- Keeps dirt out of a motor's cable receptacle in transport and storage. It is pushed on and pulled off by hand, without tools.
- The receptacle, measured forward from its flange: collar 27.5 mm across and 5 long, then a barrel 25.4 across that ends at 16.2. The front edges of both have a 0.5 mm chamfer.
- Three bayonet pins stand out of the barrel at 12.2, to a radius of 13.8.
- A second receptacle sits 36.4 mm beside the first, axis to axis, and both are capped at once.
- Each motor needs two, so 12,000 a year.
- No load but the grip itself; room temperature.

Grip without tools asks for a soft cap that stretches, so it is moulded in TPE with a thin wall of 0.9 mm. At the rim it measures 27.2 mm inside, 0.3 mm under the collar, and that squeeze holds it. The wall also gives over the three bayonet pins, which still press into it by about 0.3 mm once the cap is seated.

It is 19 mm long. Pushed on until its rim is 2.3 mm from the flange, it still covers 2.7 mm of the collar, and its flat end stands 4.2 mm clear of the barrel's mouth. The rounding inside, of 8.1 mm radius, misses the mouth's chamfered edge by only 0.04 mm, so a harder push brings the cap up against it. The gap at the flange gives a fingernail a hold.

Outside it is 29 mm across, so two caps leave 7.4 mm between them. The sides taper by 0.6° for release from the mould. The closed end is rounded with a 9 mm radius. The mould parts at the open rim, where the gate mark does not show.

The part in FreeCAD (millimetres):

```python
"""Dust cap. Its rim lies on z = 0; it grips the receptacle's collar."""

import math
import FreeCAD as App
import Part
from FreeCAD import Vector

DUST_CAP_D = 29
DUST_CAP_L = 19
DUST_CAP_R = 9
DUST_CAP_WALL = 0.9


def tan(degrees):
    return math.tan(math.radians(degrees))


def rounded_cone(radius, height, fillet):
    """A cone on z = 0 with 0.6 degrees of draft and a rounded top edge."""
    cone = Part.makeCone(radius, radius - height * tan(0.6), height)
    top = [e for e in cone.Edges if e.BoundBox.ZMin > height / 2]
    return cone.makeFillet(fillet, top)


outside = rounded_cone(DUST_CAP_D / 2, DUST_CAP_L, DUST_CAP_R)
# The wall is measured square to the drafted side
inside = rounded_cone(
    DUST_CAP_D / 2 - DUST_CAP_WALL / math.cos(math.radians(0.6)),
    DUST_CAP_L - DUST_CAP_WALL,
    DUST_CAP_R - DUST_CAP_WALL,
)
cap = outside.cut(inside)

result = cap
Part.show(result)
```
